Two stops at a chuck's rim locate a wafer that a spring pushes against them. Radii are from the chuck's axis, heights from its underside.

- Wafer: radius 75, 0.675 mm thick, lying at height 3. It needs 0.2 mm of play, and must find its place when laid in by hand.
- Chuck: 3 mm thick, with a notch 5.1 mm wide, corners R1.25, and its floor at radius 71.5. An M2 thread comes out below at radius 68.
- Force: 0.5 N from the wafer's edge.
- Room: radius 78; 3.5 mm above the wafer's top; 5 mm below the chuck.
- Only the edge of the wafer may be touched. The stop must conduct, as the beam passes near.
- 1e-6 mbar, bake 80 °C.
- Quantity: 40 a year.

The stop has one profile all along its 5 mm width, so it is milled from aluminium bar and cut off. Bare aluminium conducts and is soft against the wafer's edge.

A foot, 1.5 mm thick, lies under the chuck and takes one M2 screw from below. The riser butts on the notch's floor at radius 71.5, so the notch and not the screw sets the position. Its upright edges are rounded to R1.5, more than the notch's R1.25, so they clear the corners.

The face that meets the wafer is at radius 75.2. It starts 0.3 mm below the chuck's top, so the wafer never rests on the stop, and stays upright to 0.5 mm above it, past the middle of the wafer's edge. From there it leans out 30 degrees up to 3 mm and guides the wafer in. The top ends 2.3 mm above the wafer.

The model, in CadQuery:

```python
"""Wafer stop."""

from math import radians, tan
import cadquery as cq

CLEAR = {2: 2.4, 3: 3.4, 4: 4.5, 6: 6.6}
CHUCK_D = 150
CHUCK_T = 3
STOP_R, STOP_W, STOP_NOTCH, STOP_OUT, STOP_FOOT, STOP_LIP, WAFER_PLAY = 68, 5, 71.5, 77, 1.5, 3, 0.2
RISER_R = 1.5
LEAD_IN, STOP_LAND = 30, 0.5


def stop_profile():
    """Radius from the stop's screw, and height from the chuck's underside."""
    riser, lip, out, top = STOP_NOTCH - STOP_R, CHUCK_D / 2 + WAFER_PLAY - STOP_R, STOP_OUT - STOP_R, CHUCK_T + STOP_LIP
    return [(-3, -STOP_FOOT), (out, -STOP_FOOT), (out, top), (lip + (STOP_LIP - STOP_LAND) * tan(radians(LEAD_IN)), top),
            (lip, CHUCK_T + STOP_LAND), (lip, CHUCK_T - 0.3), (riser, CHUCK_T - 0.3), (riser, 0), (-3, 0)]


stop = (
    cq.Workplane("XZ")
    .polyline(stop_profile())
    .close()
    .extrude(STOP_W / 2, both=True)
    .edges("|Z")
    .filter(lambda e: abs(e.Center().x - (STOP_NOTCH - STOP_R)) < 0.01)
    .fillet(RISER_R)
    .copyWorkplane(cq.Workplane("XY"))
    .hole(CLEAR[2], STOP_FOOT)
)

result = stop
```
